- Job: main body of a small vacuum gate valve; guides the sliding gate and bears air pressure.
- Datum: port axis, and the mid-plane between the two seats. The mouth lies along +y.
- Carriage: 60 mm wide; its centre runs from y = 0 to 50. Four round guides of 5.8 mm, 15 mm either side of its centre, reach 33.7 mm from the centreline. Play at the guides: at most 0.25 mm across their height.
- Two plates of 52 mm diameter stand on the port axis when shut.
- A stop nose, 5.8 x 8 mm, lands at y = -26.5 with up to 500 N.
- Front port spigot: 51.9 mm, welded from inside.
- Rear: a welded flat cover, inner face 12.5 mm behind the mid-plane.
- Mouth: enters a 74.2 x 30.2 mm socket whose floor is at y = 137.
- 1 bar outside, ultra-high vacuum inside, baked at 150 °C.
- 400 a year.

The rails must be straight and the inside must stay open to a cutter and a torch. I therefore mill an open tray from 304L flat bar, whose low carbon suits the welds.

- The pocket is 62 mm wide and 25 mm deep. Its 6.5 mm corners let a 12 mm cutter reach the floor.
- The closed end is at y = -26.5, so the stop lands there while the plates' rims stay 0.5 mm clear.
- Each rail is a 6 mm slot, 3 mm deep, cut whole in one side wall by a T-slot cutter. That gives the guides 0.2 mm of play and leaves 3 mm of wall.
- The rim is rebated to 68 mm wide over 3 mm of depth. The root of the cover's weld then lies at least 3 mm outside the pocket, clear of all that moves.
- The front wall is 2.5 mm, with a 52 mm hole for the port spigot.

The model, in CadQuery:

```python
"""Case. A tray that holds both guide rails whole. Its rim is rebated, so that the root of the cover's seam lies clear of all that moves."""

import cadquery as cq

SEAT_D = 52
CASE_W, CASE_T, CASE_END, CASE_R, CASE_EDGE = 74, 30, 35, 2, 1
WALL, RIM, ROOT_ROOM, POCKET_W, POCKET_END, POCKET_R = 2.5, 3, 3, 62, 26.5, 6.5
RAIL_H, RAIL_END, RAIL_R = 6, 26, 8
FLANGE_Y = 135
SOCKET = 2
INSIDE = CASE_T - 2 * WALL
CASE_TOP, RAIL_W = FLANGE_Y + SOCKET, CASE_W - 2 * RIM


def from_mouth(width, end, radius, z, height):
    """A block from the case's mouth to a closed end with round corners."""
    return (
        cq.Workplane("XY", origin=(0, 0, z))
        .center(0, (CASE_TOP - end) / 2)
        .rect(width, CASE_TOP + end)
        .extrude(height)
        .edges("|Z")
        .edges("<Y")
        .fillet(radius)
    )


rooms = [from_mouth(POCKET_W, POCKET_END, POCKET_R, -INSIDE / 2, INSIDE),
         from_mouth(RAIL_W, CASE_END - RIM, POCKET_R, -INSIDE / 2, ROOT_ROOM),
         from_mouth(RAIL_W, RAIL_END, RAIL_R, -RAIL_H / 2, RAIL_H)]

case = (
    from_mouth(CASE_W, CASE_END, CASE_R, -INSIDE / 2, CASE_T - WALL)
    .faces(">Z")
    .edges("not >Y")
    .fillet(CASE_EDGE)
)
for room in rooms:
    case = case.cut(room)

result = case.faces(">Z").workplane(origin=(0, 0, 0)).hole(SEAT_D)
```
